A robot holds a paste extruder by a long carrier, and that carrier is the part to design. Its back is welded to a 205 mm disc centred on the tool flange; heights count from that centre. The extruder's barrel, 76 mm across, runs parallel to the carrier with its axis 66 mm from the carrier's back, from −495 to 92 mm. Two bands hold it at −112 and −458 mm, each drawn toward the carrier by an M8 bolt from behind. The bolt pulls the barrel into two saddles of 6 mm plate, 99 mm wide, which are welded inside the carrier 10 mm above and below each band. An angle bracket with two M6 threads, 52 mm apart, bolts on at 128 mm, and a jack above it reaches 184 mm. Two screws of the barrel's end cap face the carrier at −482 mm, 45° apart round the barrel's axis, and need a key from behind. The ram's force stays within the barrel, but the nozzle may drag with 50 N at the lower end. 1,000 a year.

Only weight and nozzle drag reach the carrier, so stiffness over the long lower end matters more than strength. I fold 4 mm mild steel into a channel 108 wide and 36 high. Its second moment is about 74,500 mm⁴, against 576 for the flat sheet. With 393 mm standing free below the disc, 50 N then bend it by 0.06 mm.

The channel opens toward the barrel, which sinks 8 mm between its flanges, so the tool stays shallow and the back stays flat for welding. It runs from −495 mm, level with the barrel's end, to 258 mm.

All holes are cut by laser before folding: 9 mm for the band bolts, 7 mm for the bracket, and two of 14 mm at −482 mm. These last lie 26.5 mm either side of the middle, where the end cap's screws point, so a key reaches them. The inner bend radius equals the sheet. The saddles go between the flanges, 100 mm apart, with 0.5 mm to spare on each side. Paint follows after welding to the disc and the saddles.

CAD program (OpenSCAD, mm):

```openscad
// Tool rail.

$fn = 96;
eps = 0.01;

CLEAR_M8 = 9;
SHEET_HOLE = 7;  // for M6 in folded and rolled sheet

DISC_T = 12;
RAIL_W = 108;
RAIL_H = 36;
RAIL_T = 4;
RAIL_Z = [-495, 258];
KEY_HOLE_D = 14;
BARREL_X = 78;
BARREL_Z = [-495, 92];
BAND_Z = [-112, -458];
JACK_Z = [104, 184];
JACK_BRACKET_TOP = JACK_Z[0] + 36;
JACK_BRACKET_SPOTS = [for (y = [-26, 26]) [y, JACK_BRACKET_TOP - 12]];
BARREL_SCREW_N = 8;
KEY_HOLE_Y = round(10 * (BARREL_X - DISC_T - RAIL_T / 2) * tan(180 / BARREL_SCREW_N)) / 10;
KEY_HOLES = [for (side = [-1, 1]) [side * KEY_HOLE_Y, BARREL_Z[0] + 13]];  // in the rail, for the screws behind the nozzle cap

half = RAIL_W / 2;
t = RAIL_T;

// A rectangle from x = start to end, rounded at the two corners on the start side.
module rounded_back(start, end, half_width, r) {
    hull() {
        for (side = [-1, 1])
            translate([start + r, side * (half_width - r)])
                circle(r);
        translate([start + r, -half_width])
            square([end - start - r, 2 * half_width]);
    }
}

// Holes through the web of the rail; a spot is [y, z].
module web_holes(d, spots) {
    for (spot = spots)
        translate([-1, spot[0], spot[1]])
            rotate([0, 90, 0])
                cylinder(d = d, h = t + 2);
}

difference() {
    translate([0, 0, RAIL_Z[0]])
        linear_extrude(RAIL_Z[1] - RAIL_Z[0])
            difference() {
                rounded_back(0, RAIL_H, half, 2 * t);
                rounded_back(t, RAIL_H + eps, half - t, t);
            }
    web_holes(CLEAR_M8, [for (z = BAND_Z) [0, z]]);
    web_holes(KEY_HOLE_D, KEY_HOLES);
    web_holes(SHEET_HOLE, JACK_BRACKET_SPOTS);
}
```
